Needed: 400 right-handed propellers a year, two for each small underwater vehicle. One runs in a duct of 94 mm bore, the other in a tunnel of 98 mm.

The propeller slides onto a steel sleeve. Distances are from the sleeve's shoulder, which is 18 mm across:

- Sleeve diameter 13.8, end at 19.15.
- Two flats, 12 mm apart, run from 5 to the end and drive the propeller.
- An 18 mm washer and a nut bear on the sleeve's end. They must not squeeze the propeller.

Duty: 0.85 N m at 5,000 rpm, 1.3 N m at peak, for a thrust of about 100 N. It runs in salt water with sand and weed, between -10 and 50 °C. Users change it on the quay, so it must be cheap as a spare.

Twisted blades are slow to mill, and at 400 a year plus spares a mould pays. Glass-filled nylon PA6-GF30 is stiff enough and does not corrode.

At 91 mm across, the tips clear the duct by 1.5 mm and the tunnel by 3.5. Three blades of 72 mm pitch widen outward but do not overlap when seen along the shaft, so the blades let the mould open straight. Their edges are 0.7 mm thick. The blades thin from 3.4 mm at the root to 1.8 at the tip. A third of the thrust, acting 23 mm outside the hub, bends the root to roughly 40 MPa, and to about 60 at peak torque. Sharp corners at the hub can more than double that, and wet PA6-GF30 breaks near 100 MPa, so a radius of 1 mm runs along both faces of each root. At 0.3 of the blade's thickness it leaves a factor of about 1.4, which makes 56 MPa, and 84 at peak torque. It ends upright just short of the blade's thin edges, so that the mould still opens.

The hub is 19 mm long, 0.15 shorter than the sleeve, so the nut clamps steel only. Its bore has 0.7° of draft and two lands that meet the flats. A notch 0.6 deep in the end face keeps the gate's stub clear of the washer.

The hub's outside tapers two ways. Above and between the blades it narrows toward the nut, whose mould half shapes it there. Below the blades it is shaped by the mould half that draws off toward the shoulder, and on the same taper that half would catch by up to 0.2 mm. So this part of the hub tapers the other way: 18 mm across at the shoulder end, widening by 0.7° a side to at most 18.4 under the blades. The mould parts along the steps between the two tapers, which are at most 0.4 mm high.

CAD program (build123d, mm):

```python
"""Right propeller. z runs along the shaft toward the nut; the sleeve's shoulder lies at z = 83."""

import math
from build123d import *

HUB_Z, HUB_D, HUB_DRAFT, BAND_D = (83, 102), 18, 0.7, 14
PROP_D = 91
PROP_PITCH = 72
BLADE_EDGE = 0.7
DRIVE_FLATS, FLATS_Z = 12, 88  # on the sleeve and in the hub
GATE_NOTCH = (4, 0.6)  # keeps the sprue's stub clear of the washer
SKIRT = [(-6, -10), (-5.2, -7), (5.2, 7), (7.5, -10)]  # the hub's surface under a blade: y, and height from the blade's middle
ROOT_R, ROOT_HALF = 1, 4.5  # radius between blade and hub, and how far it runs to either side
SEAM = Plane((0, 0, 0), (-1, 0, 0), (0, 0, 1))  # the hub is turned from between two blades, so that no seam crosses a root
BLADE = [(7.4, 4.6, 3.4), (14, 7.5, 3.2), (22, 10, 2.9), (31, 12.5, 2.5), (39, 15, 2.1), (46.5, 16, 1.8)]  # radius, half width, thickness


def outline(corners, plane=Plane.XY):
    """A closed outline with rounded corners, as a sketch on the plane."""
    with BuildSketch() as sketch:
        with BuildLine():
            points = [Vector(*c[:2]) for c in corners]
            ends = []
            for k, corner in enumerate(corners):
                here = points[k]
                back, on = (points[k - 1] - here).normalized(), (points[(k + 1) % len(points)] - here).normalized()
                radius, half = (corner[2] if len(corner) > 2 else 0), math.radians(back.get_angle(on)) / 2
                reach = radius / math.tan(half)
                ends.append((here + back * reach, here + on * reach))
                if radius:
                    ThreePointArc(ends[-1][0], here + (back + on).normalized() * (radius / math.sin(half) - radius), ends[-1][1])
            for k in range(len(ends)):
                if (ends[k - 1][1] - ends[k][0]).length > 1e-6:
                    Line(ends[k - 1][1], ends[k][0])
        make_face()
    face = sketch.face()
    return plane * (face if face.normal_at().Z > 0 else -face)


def both(half):
    """An outline that is symmetric about u = 0, from its half."""
    return [*half, *((-c[0], *c[1:]) for c in reversed(half))]


def across(x):
    """u is y, v is z."""
    return Plane.YZ.offset(x)


def station(y):
    """u is x, v is z; the normal points to -y."""
    return Plane.XZ.offset(-y)


def turn(profile, mode=Mode.ADD, plane=Plane.XY):
    """Revolves a profile of (radius, z) about the plane's normal."""
    revolve(outline(profile, Plane(plane.origin, plane.x_dir, -plane.y_dir)), Axis(plane.origin, plane.z_dir), mode=mode)


def disc(diameter, z0, z1, at=(0, 0), mode=Mode.ADD):
    with Locations((*at, (z0 + z1) / 2)):
        Cylinder(diameter / 2, abs(z1 - z0), mode=mode)


BLADE_Z = sum(HUB_Z) / 2


def blade_rise(radius, half):
    """How far a blade's edge lies above its middle, on a helix of the propeller's pitch."""
    return PROP_PITCH * math.atan2(half, radius) / (2 * math.pi)


def blade(hand):
    """Lens sections with blunt edges, lofted from the hub out."""
    sections = []
    for radius, half, thick in BLADE:
        rise = hand * blade_rise(radius, half)
        belly = thick / 2 * math.hypot(1, rise / half)
        edge = lambda s, up: Vector(radius, s * half, BLADE_Z + s * rise + up * BLADE_EDGE / 2)
        faces = [Edge.make_spline([edge(-up, up), Vector(radius, 0, BLADE_Z + up * belly), edge(up, up)]) for up in (1, -1)]
        sections.append(Face(Wire([faces[0], Edge.make_line(edge(1, 1), edge(1, -1)), faces[1], Edge.make_line(edge(-1, -1), edge(-1, 1))])))
    with BuildPart() as wing:
        loft(sections)
        disc(PROP_D, HUB_Z[0] - 5, HUB_Z[1] + 5, mode=Mode.INTERSECT)
    return wing.part


def hub_profile():
    (z0, z1), r, lean = HUB_Z, HUB_D / 2, math.tan(math.radians(HUB_DRAFT))
    return [(BAND_D / 2 + (z1 - z0) * lean, z0), (r, z0), (r - (z1 - z0) * lean, z1), (BAND_D / 2, z1)]


def hub_skirt(hand):
    """The hub below one blade. It widens toward the nut, since its mould half draws off toward the shoulder."""
    (z0, z1), r, lean, inside = HUB_Z, HUB_D / 2, math.tan(math.radians(HUB_DRAFT)), BAND_D / 2 + 0.5
    with BuildPart() as skirt:
        extrude(outline([(hand * y, BLADE_Z + z) for y, z in SKIRT], across(0)), HUB_D)
        turn([(inside, z0), (r, z0), (r + (z1 - z0) * lean, z1), (inside, z1)], Mode.INTERSECT, SEAM)
    return skirt.part


def hub(hand):
    skirt = hub_skirt(hand)
    with BuildPart() as body:
        turn(hub_profile(), plane=SEAM)
        with PolarLocations(0, 3):
            add(skirt)
    return body.part


def root_fillets(wing, core):
    """Radii between the hub and both faces of a blade, sunk a little into each; their upright ends let the mould open."""
    with BuildPart() as bare:
        add(wing)
        add(core, mode=Mode.SUBTRACT)
    sides = bare.faces().sort_by(SortBy.AREA)[-2:]
    with BuildPart() as fillets:
        for side in sides:
            root = min(side.edges(), key=lambda e: math.hypot(*tuple(e @ 0.5)[:2]))
            sections = []
            for k in range(9):
                foot = root @ (0.02 + 0.12 * k)
                out, off = Vector(foot.X, foot.Y).normalized(), side.normal_at(foot)
                middle = foot + (out + off) * (ROOT_R / (1 + out.dot(off))) - out * 0.07 - off * 0.02
                low, mid, high = (middle - way * ROOT_R for way in (out, (out + off).normalized(), off))
                inner = foot - (out + off) * 0.2
                sections.append(Face(Wire([Edge.make_three_point_arc(low, mid, high), Edge.make_line(high, inner), Edge.make_line(inner, low)])))
            loft(sections)
        with Locations((0, 0, BLADE_Z)):
            Box(2 * HUB_D, 2 * ROOT_HALF, 2 * HUB_D, mode=Mode.INTERSECT)
    return fillets.part


def hub_flats():
    """Two lands in the hub's bore, which bear on the sleeve's flats."""
    foot, reach = FLATS_Z + 0.5, BAND_D / 2 + 0.3
    lean = (HUB_Z[1] - foot) * math.tan(math.radians(HUB_DRAFT))
    with BuildPart() as lands:
        for side in (1, -1):
            face = side * (DRIVE_FLATS / 2 + 0.08)
            extrude(outline([(face + side * lean, foot), (side * reach, foot), (side * reach, HUB_Z[1]), (face, HUB_Z[1])], station(4)), 8)
    return lands.part


def gate_notch():
    (width, depth), top = GATE_NOTCH, HUB_Z[1]
    return extrude(outline(both([(width / 2, top - depth), (width / 2 + depth, top)]), across(0)), HUB_D / 2 + 1)


hand = 1

wing, core, lands, notch = blade(hand), hub(hand), hub_flats(), gate_notch()
fillets = root_fillets(wing, core)
with BuildPart() as prop:
    with PolarLocations(0, 3):
        add(wing)
    add(core)
    with PolarLocations(0, 3):
        add(fillets)
    add(lands)
    add(notch, mode=Mode.SUBTRACT)

result = prop.part
```
